- Turns a screw's rotation into the push and pull of up to two brake wires.
- Datum: x 0 lies 24 mm behind the first guard bar; y 0 is the screw's plane; z 0 is the base's underside.
- Screw M6 at z 19.5, with two nuts, 10 across flats and 5.2 thick. A trough 9.8 wide lies under it, z 11.9 to 14.3.
- Wires at y ±3.8, z 7, each with a 7 × 5 collar and M3 set screw that must stay reachable.
- Channel 24.6 wide, walls 12 high; PLA grooves to y ±14.6, floor z 5.8, 45° roof.
- Coupling, 11 diameter, x −24.4 to −1.4; fixed plate at x −25.
- The guard bar, 4 × 24 × 8.4, centred at z 7, must follow.
- Limit switches at z 19.8, y −29 behind and −21 ahead; stops meet x 8 and 14.
- 82 N, greased; 60 yearly.

The wires pull 12.5 mm below the screw, so the carriage tries to tip. I carry its rear runners on two cheeks that reach back beside the coupling, which sets the runner pairs 37 mm apart. The load is then 82 × 12.5 / 37 = 28 N a pair. PETG is softer than the PLA grooves, so the wear falls here, on the piece that is cheaper to replace.

The nuts drop into an open slot 10.3 mm wide, which stops them turning. They stand on either side of two 4 mm ribs and float, so their threads need not be in phase and they pass on thrust alone.

Each wire collar sits in a pocket open below. Its screw leans outward by 40°, and a window lets a key reach it over the channel wall. Two hooks in front draw the guard bar along. A flag 6 mm thick passes over the wall, meets the stops and takes an adjusting screw for each switch.

It is printed on its top, so flag, hooks and runners need no support.

CAD program (build123d, mm):

```python
"""Carriage."""

from build123d import *

FIT = 0.3
SNUG = 0.15
LEAD_IN = 0.4
ON_BED = (Align.CENTER, Align.CENTER, Align.MIN)
WIRE_HOLE = 2.2
WIRE_Y, WIRE_Z = 3.8, 7
COLLAR_D = 7
COLLAR_L = 5
COLLAR_X = 17
COLLAR_LEAN = 40
CARRIAGE_X, CARRIAGE_L, CARRIAGE_Z, CARRIAGE_TOP = 30, 24, 2.6, 26
RUNNER_L, RUNNER_RAMP = 10.5, 1
RIB_T = 4
KEY_WINDOW = (10, 13.5, 20)
CHEEK_L, CHEEK_T = 23.5, 5  # they reach back beside the coupling and carry the rear runners
FLAG_X, FLAG_T, FLAG_REACH = 38, 6, 32
STRIKER_Y = 4
LIMITER_T = 4
LIMITER_W = 24
LIMITER_H = 8.4
FINGER_T, FINGER_W = 2.2, 2.6  # the two hooks that hold the guard bar
TROUGH_H = 2.4
TROUGH_Z = 11.9
GUIDE_PIN_D = 2
GROOVE_PLAY = 0.2
GROOVE_FLOOR, GROOVE_EAVES = 5.8, 7.5  # its roof rises at 45 degrees from the eaves
WALL_H = 12
GROOVE_DEPTH = 2.3
LEDGE_H = 6.2
PEG_Y = -25
HOLDER_H = 10.2
SWITCH_T = 5.8
STRIKER_Z = LEDGE_H + HOLDER_H + SWITCH_T / 2 + 0.5
CHANNEL = LIMITER_W / 2 + FIT
NUTS = {3: (5.5, 2.4), 6: (10, 5.2)}  # ISO 4032: across flats, height
CLEARANCE, PILOT = {3: 3.4, 6: 6.8}, 2.3  # the pilot hole of a 2.9 tapping screw


def point(frame, x=0, y=0, z=0):
    return (frame * Pos(x, y, z)).position


def way(frame, x=0, y=0, z=0):
    return (point(frame, x, y, z) - frame.position).normalized()


def span(x, y, z, mode=Mode.ADD):
    """A box between two values on each axis."""
    with Locations((sum(x) / 2, sum(y) / 2, sum(z) / 2)):
        return Box(abs(x[1] - x[0]), abs(y[1] - y[0]), abs(z[1] - z[0]), mode=mode)


def rod(start, axis, d, length, mode=Mode.ADD):
    """A cylinder from start along axis."""
    with Locations(Plane(start, z_dir=axis)):
        return Cylinder(d / 2, length, align=ON_BED, mode=mode)


def bore(start, axis, d, length, lead_in=0):
    """A hole from start along axis, with a chamfered mouth."""
    rod(start, axis, d, length, Mode.SUBTRACT)
    if lead_in:
        with Locations(Plane(start, z_dir=axis)):
            Cone(d / 2 + lead_in, d / 2, lead_in, align=ON_BED, mode=Mode.SUBTRACT)


def groove_section(mouth, play=0, short=0):
    """The corners of a groove, outward from y = mouth; or of what runs in it, with play under and over it, and short of its bottom."""
    bottom = CHANNEL + GROOVE_DEPTH
    return [(y, GROOVE_EAVES + bottom - y - play) for y in (mouth, bottom - short)] + [(y, GROOVE_FLOOR + play) for y in (bottom - short, mouth)]


def collar_frame(side):
    """A wire's collar in the carriage; its screw stands along z."""
    return Pos(COLLAR_X, side * WIRE_Y, WIRE_Z) * Rot(-side * COLLAR_LEAN, 0, 0)


half, hook, slot, flag = LIMITER_W / 2, CARRIAGE_L + LIMITER_T + SNUG, (NUTS[6][0] + FIT) / 2, FLAG_X - CARRIAGE_X
with BuildPart() as carriage:
    span((-CHEEK_L, CARRIAGE_L), (-half, half), (CARRIAGE_Z, CARRIAGE_TOP))
    chamfer(carriage.edges().filter_by(Axis.X).group_by(Axis.Z)[0], 1)
    span((-CHEEK_L, 0), (CHEEK_T - half, half - CHEEK_T), (CARRIAGE_Z, CARRIAGE_TOP), Mode.SUBTRACT)
    span((0, CARRIAGE_L), (-slot, slot), (TROUGH_Z - FIT, CARRIAGE_TOP), Mode.SUBTRACT)  # open at the top: the nuts go in on their screw
    span((flag, flag + FLAG_T), (-FLAG_REACH, -half), (WALL_H + 1, CARRIAGE_TOP))
    for side in (-1, 1):
        span(((CARRIAGE_L - RIB_T) / 2, (CARRIAGE_L + RIB_T) / 2), (side * CLEARANCE[6] / 2, side * slot), (TROUGH_Z + TROUGH_H + FIT, CARRIAGE_TOP))
        bore((flag + (side > 0) * FLAG_T, PEG_Y + side * STRIKER_Y, STRIKER_Z), (-side, 0, 0), PILOT, FLAG_T, FIT)
        across = (side * (half - FINGER_W), side * half)
        span((CARRIAGE_L, hook + FINGER_T), across, (WIRE_Z + LIMITER_H / 2 + SNUG, CARRIAGE_TOP))
        span((hook, hook + FINGER_T), across, (WIRE_Z + GUIDE_PIN_D, CARRIAGE_TOP))
        bore((CARRIAGE_L, side * WIRE_Y, WIRE_Z), (-1, 0, 0), WIRE_HOLE, CARRIAGE_L, LEAD_IN)
        collar, pocket = collar_frame(side), (COLLAR_X - (COLLAR_L + SNUG) / 2, COLLAR_X + (COLLAR_L + SNUG) / 2)
        bore((pocket[0], side * WIRE_Y, WIRE_Z), (1, 0, 0), COLLAR_D + FIT, COLLAR_L + SNUG)
        span(pocket, (0, side * (WIRE_Y + (COLLAR_D + FIT) / 2)), (CARRIAGE_Z, WIRE_Z), Mode.SUBTRACT)
        span(pocket, (0, side * WIRE_Y), (WIRE_Z, WIRE_Z + COLLAR_D / 3), Mode.SUBTRACT)
        bore(collar.position, way(collar, z=1), CLEARANCE[3], COLLAR_D)
        for start in (-CHEEK_L, CARRIAGE_L - RUNNER_L):  # runners; a ramp at each end rides up on the grease
            stations = ((0, FIT), (RUNNER_RAMP, 0), (RUNNER_L - RUNNER_RAMP, 0), (RUNNER_L, FIT))
            loft([Face(Wire.make_polygon([(start + x, side * y, z) for y, z in groove_section(half, GROOVE_PLAY + ease, FIT + ease)])) for x, ease in stations], ruled=True)
    with BuildSketch(Plane.YZ.offset(COLLAR_X)):  # the way for a key to each collar's screw
        sill, inner, outer = KEY_WINDOW
        Polygon((0, sill), (half, sill), (half, outer), (slot + 1.4, inner), (0, inner), align=None)
        mirror(about=Plane.YZ)
    extrude(amount=CLEARANCE[3] / 2, both=True, mode=Mode.SUBTRACT)

result = carriage.part
```
